The very front of a snake robot's nose: it covers four swinging fins, and slides into a cup in the tail when the robot closes into a ring.

Zero is the plane on which the fins slide, with Z forward. Four bushes, 6 mm across, stand at radius 27.75, at 45°, and enter this piece by 1.2 mm. Through them run 4 mm pins with heads 7 mm across and 3 high, seated at z 5. The fins press forward on this piece when the latch is wedged, and each pin may then hold it back with 460 N. Shut fins form a ring of radius 39. The cup's bore has radius 40, and its floor lies at z 24. The nose must slide out again without catching on the slots in the cup's wall. Three a year; expect knocks and grit.

The fins push at the rim and the pins pull at radius 27.75, so material belongs there and the middle can be hollow. I print it in PLA with the fins' side on the bed, which makes the sliding face flat. The dome's underside is nowhere steeper than 29° from level, so the hollow needs support from the bed, which comes out through the open side. Layers of 0.15 mm keep the dome smooth.

The outside has the fins' radius of 39 mm, a 7 mm rim and a dome that ends at z 18, 6 mm short of the cup's floor. A bevel of 1.2 × 2 mm on the rear edge leads it out past the slots.

Inside, a bore of radius 35 leaves a 4 mm rim, with 2.3 mm of flat face for the fins. The dome's shell is 2.2 mm, and 3.5 at the crown. Bosses 11 mm wide run from the rim to the pins, joined across the middle by two crossed ribs. The pins' heads sink into 7.5 mm counterbores. There is a small round dimple in the crown.

The part in CadQuery (millimetres):

```python
"""Cap."""

import math

import cadquery as cq

LEAD_IN = 0.5
NOSE_R = 39
CAP_RIM, CAP_H, CAP_SEAT = 7, 18, 5
CAP_BORE, CAP_WALL, CAP_CROWN, CAP_RIB, CAP_BOSS = 35, 2.2, 3.5, 1.7, 11
MODULE = 1.5
GEAR_TEETH = 20
SECTOR_TEETH = 17
PIN_R = MODULE * (GEAR_TEETH + SECTOR_TEETH) / 2
FIN_ANGLES = (45, 135, 225, 315)
CAP_BEVEL = (1.2, 2)  # leads the nose out of the cup
BUSH_OD = 6
BUSH_CHAMFER = 0.3
BUSH_PLAY = 0.2
BUSH_IN_CAP = 1.2
PIN_HOLE = 4.2
PIN_HEAD = (7, 3)
PINS = cq.Workplane("XY").polarArray(PIN_R, FIN_ANGLES[0], 360, len(FIN_ANGLES))


def turned(outline):
    """Revolves an outline of (r, z) about Z."""
    return cq.Workplane("XZ").polyline(outline).close().revolve(360, (0, 0, 0), (0, 1, 0))


def bush_seats(mouths, depth):
    """Pockets with a lead-in, which place the fins' bushes"""
    r = (BUSH_OD + BUSH_PLAY) / 2
    seat = turned([(0, 0), (r + BUSH_CHAMFER, 0), (r, BUSH_CHAMFER), (r, depth), (0, depth)])
    return mouths.eachpoint(seat.val())


dome = (NOSE_R ** 2 + (CAP_H - CAP_RIM) ** 2) / (2 * (CAP_H - CAP_RIM))

# A shell on two crossed ribs. The fins lie on its rim and on the pins' bosses
hollow = (
    turned([(0, 0), (CAP_BORE + LEAD_IN, 0), (CAP_BORE, LEAD_IN), (CAP_BORE, CAP_H - CAP_CROWN), (0, CAP_H - CAP_CROWN)])
    .intersect(cq.Workplane("XY", origin=(0, 0, CAP_H - dome)).sphere(dome - CAP_WALL))
    .cut(
        cq.Workplane("XY")
        .polarArray(NOSE_R, FIN_ANGLES[0], 360, len(FIN_ANGLES))
        .slot2D(2 * (NOSE_R - PIN_R) + CAP_BOSS, CAP_BOSS)
        .extrude(CAP_H)
    )
)
rib = cq.Workplane("XY").box(2 * NOSE_R, CAP_RIB, CAP_H, centered=(True, True, False))
for angle in FIN_ANGLES[:2]:
    hollow = hollow.cut(rib.rotate((0, 0, 0), (0, 0, 1), angle))

arc_mid = (NOSE_R / 2, CAP_H - dome + math.sqrt(dome ** 2 - (NOSE_R / 2) ** 2))
cap = (
    cq.Workplane("XZ")
    .moveTo(0, CAP_H)
    .lineTo(0, 0)
    .lineTo(NOSE_R - CAP_BEVEL[0], 0)
    .lineTo(NOSE_R, CAP_BEVEL[1])
    .lineTo(NOSE_R, CAP_RIM)
    .threePointArc(arc_mid, (0, CAP_H))
    .close()
    .revolve(360, (0, 0, 0), (0, 1, 0))
    .edges("%CIRCLE")
    .filter(lambda e: abs(e.Center().z - CAP_RIM) < 0.01)
    .fillet(3)
    .cut(hollow)
    .cut(PINS.circle(PIN_HOLE / 2).extrude(CAP_SEAT))
    .cut(PINS.circle(PIN_HEAD[0] / 2 + 0.25).extrude(CAP_H).translate((0, 0, CAP_SEAT)))
    .cut(bush_seats(PINS, BUSH_IN_CAP))
    .cut(cq.Workplane("XY", origin=(0, 0, CAP_H - 1.5)).circle(3).extrude(2))
)

result = cap
```
